A motor's rotor turns at up to 73,000 rpm on this shaft, which also drives the customer's wheel or coupling, made for 3 mm. Distances run from the driven tip. Two ball bearings, 3 mm in the bore and 4 mm wide, begin at 8.8 and 63.9 mm, and their inner rings have to stay put under 34 N along the axis. A ring magnet, 3.04 mm in the bore, lies from 20.4 to 56.4 mm, with brass spacers between it and the bearings. The customer's load is 16 N across the shaft at 5 mm, with 0.1 Nm of torque at peak. A closed wall stands at 68.9 mm. While the rotor is put in, the magnet is drawn hard toward the iron round it, so both ends have to be held. 20,000 a year, in clean air at up to 125 °C.

The bearings, the magnet and the output all want about 3 mm, so the shaft is one straight ground cylinder, 68 mm long. It stops 0.9 mm short of the closed wall. I take 420 stainless: turned soft, then hardened and ground, it keeps its size and finish under the rings.

Shoulders would need thicker stock, and the spacers already set the distances, so the inner rings are bonded. Under each, a groove 2.4 mm wide and only 0.03 mm deep holds the glue. The ring rides on the lands beside it and stays centred. 34 N over some 35 mm² is 1 MPa.

The side load bends the shaft most in the front groove: 16 N x 5.8 mm on a diameter of 2.94 mm gives 37 MPa. The peak torque adds 20 MPa of shear. Both are small for hardened steel. The rear end has a 60° centre hole, 1.6 mm across, to hold the rotor as it goes in. Both ends are chamfered 0.25 mm.

CAD program (FreeCAD, mm):

```python
"""Shaft."""

import math
import FreeCAD as App
import Part
from FreeCAD import Vector

PILOT_H = 1.5
SHAFT_D = 3  # shaft 3 g5, a few microns under, so that the inner rings slide on
SHAFT_OUT = 10
SHAFT_CHAMFER = 0.25
BEARING_W = 4
BEARING_SUNK = 0.3
FRONT_BEARING_Z = BEARING_SUNK - PILOT_H
REAR_BEARING_Z = 53.9
SHAFT_L = 68
CENTRE_D = 1.6  # centre hole in the rear end
CENTRE_ANGLE = 60
CENTRE_DEPTH = CENTRE_D / 2 / math.tan(math.radians(CENTRE_ANGLE / 2))
GLUE_GROOVE_D = 2.94  # under each inner ring, which rides on the lands beside it
GLUE_GROOVE_W = 2.4
GLUE_GROOVES = [SHAFT_OUT + z + BEARING_W / 2 for z in (FRONT_BEARING_Z, REAR_BEARING_Z)]


def ring(outside, bore, length):
    return Part.makeCylinder(outside / 2, length).cut(Part.makeCylinder(bore / 2, length))


def rims(part, diameter, *heights):
    """The round edges of that diameter at those heights."""
    return [edge for edge in part.Edges
            if isinstance(edge.Curve, Part.Circle)
            and abs(2 * edge.Curve.Radius - diameter) < 1e-4
            and any(abs(edge.Curve.Center.z - z) < 1e-4 for z in heights)]


shaft = Part.makeCylinder(SHAFT_D / 2, SHAFT_L)
shaft = shaft.makeChamfer(SHAFT_CHAMFER, rims(shaft, SHAFT_D, 0, SHAFT_L))
for z in GLUE_GROOVES:
    groove = ring(2 * SHAFT_D, GLUE_GROOVE_D, GLUE_GROOVE_W)
    shaft = shaft.cut(groove.translated(Vector(0, 0, z - GLUE_GROOVE_W / 2)))
shaft = shaft.cut(Part.makeCone(0, CENTRE_D / 2, CENTRE_DEPTH, Vector(0, 0, SHAFT_L - CENTRE_DEPTH)))

result = shaft
Part.show(result)
```
